- Holds the glass on a ship's pressure gauge, even if it bursts inside.
- Datum: case axis and front rim; angles anticlockwise from the right, seen from the front.
- Case: 96 mm outside. Glass: 98.5 mm across, its top 5.1 mm above the rim, under 1.5 mm sponge to be squeezed to 1 mm. Keep 87.5 mm visible.
- Three M2.5 screws, 6.9 mm below the rim at 90, 210 and 355°, enter bosses ending at 49.5 mm radius.
- At screw height it carries a steel sealing-wire eye at 196° and shields, without closing, a breather hole at 310°.
- Keep clear: a 22 mm stem at 270°, top 10.9 mm below the rim; a blow-out plug at 90°, top 13.7 mm below.
- Loads: sponge 60 N, plus 340 N in a burst (0.05 MPa on 93 mm); or a hand, 150 N backwards.
- Salt air, -40 to 60 °C.
- 10,000 a year.

One drawn cup of 0.8 mm DC01 steel gives lip, rounded front and skirt, and the eye welds straight to it. Paint follows the welding, against salt air. Bends have inside radii of at least 1.6 mm, two thicknesses, so the sheet draws without cracking.

- **Lip:** its underside is 6.1 mm above the rim, which squeezes the sponge by a third. The opening is 88 mm.
- **Slots:** three level slots, 4.6 x 2.8 mm, forgive 1 mm sideways but hold the height within 0.15 mm. They are pierced after drawing, which would distort them.
- **Burst:** the screws are unevenly spaced, so one takes 41% of 400 N. That is 164 / (2.5 x 0.8) = 82 MPa of bearing stress, against a yield of at least 140 MPa.
- **Skirt:** 99.4 mm inside, it clears the bosses by 0.2 mm. It covers the breather, which still gets air through the 1.7 mm gap behind, and ends 0.8 mm short of the plug. A notch 4 mm high clears the stem by 2 mm.

The part in CadQuery (millimetres):

```python
"""Bezel. z = 0 is the skirt's free edge, 12.9 mm behind the case's front rim, and z points to the front.

LOCK_Z, SKIRT_Z and DEPTH are heights over the case's back, which lies 36.9 mm behind the rim.
"""

from math import cos, radians, sin
import cadquery as cq


def polar(r, angle):
    return cq.Vector(r * cos(radians(angle)), r * sin(radians(angle)))


LOCK_Z, LOCK_ANGLES = 30, [210, 355, 90]  # side screws
BEZEL_D, BEZEL_T, WINDOW_D = 101, 0.8, 88
SKIRT_Z, DEPTH = 24, 45
BEAD_R, LIP_R, BEAD_SLOPE = 2.5, 1.6, 45
NOTCH_W, NOTCH_H, NOTCH_R = 28, 4, 3
LOCK_SLOT, LOCK_SLOT_W = 1.8, 2.8  # level slots under the washers fix the bezel's height; a palm presses it straight down, with about 60 N


def bezel_section():
    bead = cq.Vector(BEZEL_D / 2 - BEAD_R, DEPTH - SKIRT_Z - BEAD_R)
    cove = bead + polar(BEAD_R + LIP_R, 90 + BEAD_SLOPE)
    bead_end, cove_end = 90 + BEAD_SLOPE, 270 + BEAD_SLOPE
    bead_in, cove_in = BEAD_R - BEZEL_T, LIP_R + BEZEL_T
    return (
        cq.Workplane("XZ")
        .moveTo(BEZEL_D / 2, 0)
        .lineTo(BEZEL_D / 2, bead.y)
        .threePointArc(bead + polar(BEAD_R, bead_end / 2), bead + polar(BEAD_R, bead_end))
        .threePointArc(cove + polar(LIP_R, 270 + BEAD_SLOPE / 2), cove + polar(LIP_R, 270))
        .lineTo(WINDOW_D / 2, cove.y - LIP_R)
        .lineTo(WINDOW_D / 2, cove.y - cove_in)
        .lineTo(cove.x, cove.y - cove_in)
        .threePointArc(cove + polar(cove_in, 270 + BEAD_SLOPE / 2), cove + polar(cove_in, cove_end))
        .threePointArc(bead + polar(bead_in, bead_end / 2), bead + polar(bead_in, 0))
        .lineTo(BEZEL_D / 2 - BEZEL_T, 0)
        .close()
    )


bezel = bezel_section().revolve(360, (0, 0, 0), (0, 1, 0))

notch = (
    cq.Workplane("XZ")
    .rect(NOTCH_W, 2 * NOTCH_H)
    .extrude(BEZEL_D)
    .edges("|Y")
    .fillet(NOTCH_R)
)
bezel = bezel.cut(notch)

lock_slot = (
    cq.Workplane("YZ", origin=(BEZEL_D / 2, 0, LOCK_Z - SKIRT_Z))
    .slot2D(LOCK_SLOT + LOCK_SLOT_W, LOCK_SLOT_W)
    .extrude(2, both=True)
)
for angle in LOCK_ANGLES:
    bezel = bezel.cut(lock_slot.rotate((0, 0, 0), (0, 0, 1), angle))

result = bezel
```
